- Side wall of a receiver's lift-off cabinet, which has to look like furniture. Two per set, 40,000 a year.
- Datum: the wall's lower front corner. The cabinet runs 328 mm back from there.
- The cabinet's top has its underside 99 mm up, with a rebate 5 mm deep to take this wall. The rebate's inner edge is 238 mm from the set's middle.
- The steel chassis wall inside stands 237.5 mm from the middle; the front panel's ends reach 250 mm.
- M4 × 14 screws enter threads in the chassis wall, 2.5 mm deep, at 54 and 274 mm back and 30 mm up.
- Lifted by its cabinet, the set puts 35 N on each screw.
- The cabinet is lowered over the chassis from above.

Veneered plywood gives the furniture look and stays flat, and a router cuts the outline and holes in one clamping. The wall is 328 mm long and 104 mm high, so it fills the 5 mm rebate and leaves a long glue joint.

I make it 9 mm thick. With 0.5 mm of play to the chassis, a 14 mm screw reaches 4.5 mm past the wood's gap, which is right through the 2.5 mm thread. Bearing on the wood is only 35 / (4 × 9) = 1 MPa. The holes are 5 mm for the M4 screws, which takes up errors between glued wood and bent steel.

Half a millimetre of play is little to aim for from above, so the lower inside edge has a 2 mm chamfer to lead the cabinet on. The holes are symmetrical front to back, and the same piece serves left and right.

The model, in FreeCAD:

```python
"""Cabinet side.

The origin is the middle of the lower outside edge, not the front corner: x runs along the wall, y up and z inward.
CABINET_BACK and CABINET_SCREWS count from the front panel's face, and heights from the table; the wall's lower edge is at FLOOR_Z.
"""

import FreeCAD as App
import Part
from FreeCAD import Vector

PANEL_D = 22
CABINET_BACK = 350
CABINET_TOP = 118
WOOD = 9
REBATE = 5
CABINET_D, CABINET_Y = CABINET_BACK - PANEL_D, (CABINET_BACK + PANEL_D) / 2
CABINET_SCREWS, WOOD_CLEAR = [(CABINET_Y + dy, 40) for dy in (-110, 110)], 5
CEILING = CABINET_TOP - WOOD
LEAD_IN = 2
FLOOR_Z = 10

SIDE_H = CEILING + REBATE - FLOOR_Z
SIDE_HOLES = [(y - CABINET_Y, z - FLOOR_Z) for y, z in CABINET_SCREWS]

profile = [
    (0, 0),
    (SIDE_H, 0),
    (SIDE_H, WOOD),
    (LEAD_IN, WOOD),  # leads the cabinet over the chassis
    (0, WOOD - LEAD_IN),
    (0, 0),
]
wire = Part.makePolygon([Vector(-CABINET_D / 2, y, z) for y, z in profile])
side = Part.Face(wire).extrude(Vector(CABINET_D, 0, 0))

for x, y in SIDE_HOLES:
    side = side.cut(Part.makeCylinder(WOOD_CLEAR / 2, WOOD + 2, Vector(x, y, -1)))

result = side
Part.show(result)
```
